This panel closes a sheet-metal housing from below, behind a robot's elbow, and carries what stands in it. From the elbow's axis (x right, y forward, z up), the housing's walls have their inner faces at x = −98.5, down to z = 71, and at x = 92.5, down to z = 151; a lid closes the back at y = −288.5, and the elbow's casting begins at y = −30, with a drum of 75 mm radius about the axis from x = 57 outward. On the panel stand a junction box (M4 at x = −5, y = −177 and −267) and an M5 earth stud at (−72, −150); a support strap comes up to z = 68 at (33, −69), and motor leads pass down at (−10, −75). Two M20 hose elbows must point down and right yet stay inside the lower arm's plane at x = 122. 400 a year, indoors.

The two walls end at different heights, so the panel lies flat at z = 68 from the left wall to x = 53, then climbs at about 64° to the right wall at z = 149. The slope keeps off the drum, which would come within half a millimetre of a flat panel, and turns the hose elbows down and outward.

At both walls a 16 mm lap stands up inside for spot welds. The three long bends are parallel, which suits 1.5 mm DC01 from laser and press brake.

The front edge stops at y = −32, just short of the casting. At the back, two tabs of 24 x 17 mm with press-in M4 nuts hold the lid's lower edge. A third such nut takes the strap's screw, which would be hard to hold from inside. The leads pass through a 26 mm hole with a rubber grommet. Powder coating waits until the panel is welded in. The inner face round the earth stud's hole is masked for it, since the cable lug must bear on bare steel to earth the housing.

The part in CadQuery (millimetres):

```python
"""Hood floor."""

import cadquery as cq

CLEARANCE = {3: 3.4, 4: 4.5, 5: 5.5, 6: 6.6, 8: 9, 10: 11, 12: 13.5, 16: 17.5}
SHEET, SHEET_R = 1.5, 1.5
CLINCH_HOLE = 5.4
J3_PAD = 94
BRIDGE_Y = (-24, 12)
HOOD_X, HOOD_REAR, HOOD_Z = (-100, 94), -290, (68, 243)
HOOD_KNEE = ((53, HOOD_Z[0]), (HOOD_X[1] - SHEET, 149))  # the slanted wall that clears the drum
TAB_W, TAB_H, LAP = 24, 17, 16
TAB_HOLE = 9  # the lid screws keep clear of the bends
CONDUIT_THREAD = 20
CONDUIT_ENDS = ((-215, 0.24, 135), (-172, 0.5, 0))  # on the slanted wall: y, share of its height, and turn from up the slope
GROMMET_AT, HOOD_EARTH_AT = (-10, -75), (-72, -150)
STRAP_X = 33
JUNCTION_AT, JUNCTION = (-5, -222), (80, 110, 85)
GROMMET_HOLE = 26


def bent(path, t, r):
    """The section of bent sheet: path is its outer face, turning left at each corner, with the metal on the left."""
    points = [cq.Vector(*p) for p in path]
    lefts = [cq.Vector(-(b - a).y, (b - a).x).normalized() for a, b in zip(points, points[1:])]
    mitres = [lefts[0], *((a + b) * (1 / (1 + a.dot(b))) for a, b in zip(lefts, lefts[1:])), lefts[-1]]
    outer = [(p.x, p.y) for p in points]
    inner = [((p + m * t).x, (p + m * t).y) for p, m in zip(points, mitres)]
    section = cq.Sketch().polygon([*outer, *inner[::-1], outer[0]])
    for bends, radius in ((outer[1:-1], r + t), (inner[1:-1], r)):
        for x, y in bends:
            section = section.reset().vertices(cq.selectors.NearestToPointSelector((x, y, 0))).fillet(radius)
    return section.reset()


STRAP_FACE = -J3_PAD / 2 + 2
HOOD_BACK = HOOD_REAR + SHEET  # the lid lies behind this
FLOOR_TABS = [-56, 30]
KNEE = cq.Vector(*HOOD_KNEE[1]) - cq.Vector(*HOOD_KNEE[0])
CONDUIT_SEATS = [
    cq.Plane(
        origin=(HOOD_KNEE[0][0] + KNEE.x * up, y, HOOD_KNEE[0][1] + KNEE.y * up),
        xDir=(KNEE.x, 0, KNEE.y),
        normal=(KNEE.y, 0, -KNEE.x),
    )
    for y, up, _ in CONDUIT_ENDS
]
STRAP_TOP = (STRAP_X, STRAP_FACE - 24)
JUNCTION_SCREWS = [(JUNCTION_AT[0], JUNCTION_AT[1] + side * (JUNCTION[1] / 2 - 10)) for side in (1, -1)]

left, low, knee = HOOD_X[0] + SHEET, HOOD_Z[0], HOOD_KNEE[1]
path = [(left, low + LAP), (left, low), *HOOD_KNEE, (knee[0], knee[1] + LAP)]
floor = (
    cq.Workplane("XZ", origin=(0, HOOD_BACK, 0))
    .placeSketch(bent(path, SHEET, SHEET_R))
    .extrude(-(BRIDGE_Y[0] - 8 - HOOD_BACK))
)

# tabs folded up from the rear edge, with relief beside their bends
tab = bent([(-SHEET_R - 2 * SHEET, 0), (0, 0), (0, TAB_H)], SHEET, SHEET_R)
for x in FLOOR_TABS:
    corner = (x, HOOD_BACK, low)
    relief = cq.Workplane("XY", origin=corner).box(TAB_W + 2 * SHEET, 2 * (SHEET_R + SHEET + SHEET / 2), 2 * SHEET)
    flange = (
        cq.Workplane(cq.Plane(origin=corner, xDir=(0, -1, 0), normal=(-1, 0, 0)))
        .placeSketch(tab)
        .extrude(TAB_W / 2, both=True)
    )
    floor = floor.cut(relief).union(flange)

lid_holes = (
    cq.Workplane("XZ", origin=(0, HOOD_BACK, 0))
    .pushPoints([(x, low + TAB_HOLE) for x in FLOOR_TABS])
    .circle(CLINCH_HOLE / 2)
    .extrude(-SHEET)
)
floor = floor.cut(lid_holes)

for points, d in (
    ([STRAP_TOP], CLINCH_HOLE),
    (JUNCTION_SCREWS, CLEARANCE[4]),
    ([HOOD_EARTH_AT], CLEARANCE[5]),
    ([GROMMET_AT], GROMMET_HOLE),
):
    floor = floor.cut(cq.Workplane("XY", origin=(0, 0, low)).pushPoints(points).circle(d / 2).extrude(SHEET))

for seat in CONDUIT_SEATS:
    floor = floor.cut(
        cq.Workplane(seat).workplane(offset=-SHEET - 1).circle((CONDUIT_THREAD + 0.5) / 2).extrude(SHEET + 2)
    )

result = floor
```
